Two of these brackets clamp a small gear motor between them and hang it under the 3 mm deck of a robot car; 20,000 are needed a year. From the gearbox's mid-height, the deck's underside is 11.3 mm up, the two M3 clamp screws pass 8.5 mm above and below, and the deck's opening is 12.2 by 3.2 mm. The overhung wheel pulls up to 12 N down on the inner bracket, the wheel rim turns 6 mm from the gearbox's side with 2.1 mm screw heads in between, and the gearbox must stay tight against the deck though the screw pitch varies a little.

The bracket is a flat T, laser-cut from the decks' own 3 mm plywood with the face grain along the head, which bends; the pull in the stem, beside a screw hole, is only 12 / ((12 − 3.1) × 3) = 0.45 MPa. Bracket and screw head take 5.1 of the 6 mm beside the wheel.

The 25 mm head rests on the deck with 6.5 mm over each side of the 12 mm stem. With 6 N a side at the very tips, its 3.5 mm height sees 6 × 6.5 / (3 × 3.5² / 6) = 6.4 MPa. Along its face grain plywood bears some 30 MPa, so the head holds; across it, little more than the middle ply would work.

The neck runs 14.3 mm from the gearbox's mid-height to the head, which is the deck's thickness plus the 11.3 mm below it. It is cut to the measured thickness of each batch of sheet, because any error there becomes a gap above the gearbox. The lower hole is round, 3.1 mm, and fixes the height. The upper one is a slot 3.6 mm high that takes up the pitch. The stem runs 5 mm past the lower hole's centre and ends in rounded corners.

The part in OpenSCAD (millimetres):

```openscad
// Motor bracket. Origin at the gearbox's mid-height, in the middle of the sheet's thickness; the stem hangs toward -Y. The neck is cut to the batch's measured thickness, PLY.

$fn = 96;

PLY = 3;
BOX_H = 22.6;
MOUNT_PITCH = 17;
HEAD_L = 25;
HEAD_H = 3.5;
STEM_W = 12;
STEM_END = 5;
STEM_R = 2;
// the round lower hole keeps the gearbox up against the deck, the upper slot takes up the pitch
STEM_HOLE = 3.1;
STEM_SLOT = 3.6;

neck = BOX_H / 2 + PLY;

module head() {
    translate([-HEAD_L / 2, neck])
        square([HEAD_L, HEAD_H]);
}

module stem() {
    hull() {
        for (x = [-1, 1])
            translate([x * (STEM_W / 2 - STEM_R), -MOUNT_PITCH / 2 - STEM_END + STEM_R])
                circle(r = STEM_R);
        translate([-STEM_W / 2, neck])
            square([STEM_W, HEAD_H / 2]);
    }
}

module slot(length, width) {
    hull()
        for (y = [-1, 1])
            translate([0, y * (length - width) / 2])
                circle(d = width);
}

linear_extrude(height = PLY, center = true)
    difference() {
        union() {
            head();
            stem();
        }
        translate([0, -MOUNT_PITCH / 2])
            circle(d = STEM_HOLE);
        translate([0, MOUNT_PITCH / 2])
            slot(STEM_SLOT, STEM_HOLE);
    }
```
